A small gearmotor raises and lowers a mower's cutter through a pair of spur gears. Design the one on the motor.

The motor's shaft is 4 mm in diameter. Its last 7 mm have a flat 0.5 mm deep, and the step where the flat ends is the shoulder, which is your datum. The driven gear is acetal, with 48 teeth of module 1, a pressure angle of 20 degrees and a width of 4 mm. Its axis is 33 mm away, and its teeth run from 1.5 to 5.5 mm above the shoulder. A fixed ring 6.3 mm above the shoulder limits how far anything can climb up the shaft.

Torque is 32 N mm in normal use and 64 N mm at most, at about 280 rpm, for some seconds a day. The room is dry, and nobody will grease it. 20,000 a year.

Centre distance and mate leave 33 - 24 = 9 mm of pitch radius, so the pinion has 18 teeth. That is just above the 17 at which a 20 degree tooth starts to be undercut.

At 64 N mm the teeth push with 64 / 9 = 7 N. Over a width of 4 mm that bends them with about 7 / (4 × 0.31) = 6 MPa, little for acetal. Acetal also runs dry, and for seconds a day two acetal gears together wear slowly enough. Each tooth is thinned for 0.1 mm of backlash, so moulding tolerance cannot jam the pair.

A hub of 9 mm reaches 1.5 mm below the teeth to stand on the shoulder, which lines the teeth up with the mate. The bore has a flat for the torque and is 0.04 mm tight, so it presses on without a screw. The ring above is only a safeguard.

The model, in CadQuery:

```python
"""Lift pinion. z = 0 is the underside of its teeth; the shaft's shoulder is at z = -1.5."""

import math
import cadquery as cq

GEAR_W = 4
MODULE = 1
PINION_TEETH = 18


def polar(r, degrees):
    return r * math.cos(math.radians(degrees)), r * math.sin(math.radians(degrees))


def d_shaft(d, z0, z1, flat=0.5):
    """A shaft, or its bore, with a flat toward +x."""
    x = d / 2 - flat
    y = math.sqrt((d / 2) ** 2 - x**2)
    return (
        cq.Workplane("XY", origin=(0, 0, z0))
        .moveTo(x, -y)
        .lineTo(x, y)
        .threePointArc((-d / 2, 0), (x, -y))
        .close()
        .extrude(z1 - z0)
    )


teeth = PINION_TEETH
bore = 4
phase = 180 / PINION_TEETH

pitch = MODULE * teeth / 2
base, root, tip = pitch * math.cos(math.radians(20)), pitch - 1.25 * MODULE, pitch + MODULE
start = max(base, root)


def involute(r):
    a = math.acos(min(base / r, 1))
    return math.tan(a) - a


def half(r):
    return math.degrees((math.pi * MODULE / 4 - 0.05) / pitch + involute(pitch) - involute(r))


def at(k, r, side):
    """The point at radius r on one flank of tooth k."""
    return polar(r, phase + 360 * k / teeth + side * half(r))


profile = cq.Workplane("XY").moveTo(*at(-1, root, 1))
for k in range(teeth):
    profile = (
        profile.lineTo(*at(k, root, -1))
        .lineTo(*at(k, start, -1))
        .threePointArc(at(k, (start + tip) / 2, -1), at(k, tip, -1))
        .lineTo(*at(k, tip, 1))
        .threePointArc(at(k, (start + tip) / 2, 1), at(k, start, 1))
        .lineTo(*at(k, root, 1))
    )
gear = profile.close().extrude(GEAR_W)

shoulder = cq.Workplane("XY", origin=(0, 0, -1.5)).circle((bore + 5) / 2).extrude(1.5)
gear = gear.union(shoulder).cut(d_shaft(bore - 0.04, -1.5, GEAR_W))

result = gear
```
